Six arms carry the rotors of a cargo drone. This piece is the span between the hinge fitting and the motor pod.

Positions are from its inner end:
- The hinge fitting grips the first 41 mm in a 30.1 mm bore.
- The pod seats the last 44 mm on a 30 mm diameter, and clamps the inner 23 mm of that. The seat floors are 380 mm apart.
- M3 locating screws enter from below at 11 and 347.5 mm.
- The rotor axis is 426 mm out and lifts with up to 108 N.
- The rotor may rise by no more than 5 mm under that load.
- Two 4 mm power leads and a signal pair run inside, and a 15.5 × 8.2 mm plug must pass.
- Outdoor use; mass counts, at most 120 g.
- 1,800 a year.

Stiffness at low mass asks for a thin tube of the full 30 mm that the grips allow. I take drawn 7075-T6 with a 1 mm wall, sawn to 380 mm and anodised.

The largest moment is at the hinge fitting's mouth: 108 N × 385 mm = 41.6 N m. The section modulus is 639 mm³, so the stress is 65 MPa, far below yield. With a second moment of 9,590 mm⁴ the rotor rises about 3 mm, inside the 5 mm allowed. The tube weighs 91 mm² × 380 mm × 2.8 g/cm³ = 97 g. A 1.5 mm wall would weigh 143 g, over the mass limit.

The 28 mm bore lets the plug through. Two 3.2 mm holes go through the lower wall only, for the locating screws. They set length and rotation, while the grips carry the load. Both lie inside the grips, away from the largest moment.

The model, in FreeCAD:

```python
"""Arm tube."""

import FreeCAD as App
import Part
from FreeCAD import Vector

ROTOR_R = 650
ARM_D, ARM_WALL = 30, 1
HINGE_R = 207
SLEEVE_SEAT = 17
SLEEVE_PEG_X = 28
POD_SEAT = -46
POD_PEG_X = -78.5
ARM_L = ROTOR_R + POD_SEAT - HINGE_R - SLEEVE_SEAT
ARM_PEGS = (SLEEVE_PEG_X - SLEEVE_SEAT, ARM_L + POD_PEG_X - POD_SEAT)

p = Part.makeCylinder(ARM_D / 2, ARM_L, Vector(0, 0, 0), Vector(1, 0, 0))
p = p.cut(Part.makeCylinder(ARM_D / 2 - ARM_WALL, ARM_L, Vector(0, 0, 0), Vector(1, 0, 0)))
for x in ARM_PEGS:
    p = p.cut(Part.makeCylinder(1.6, ARM_D, Vector(x, 0, -ARM_D)))

result = p
Part.show(result)
```
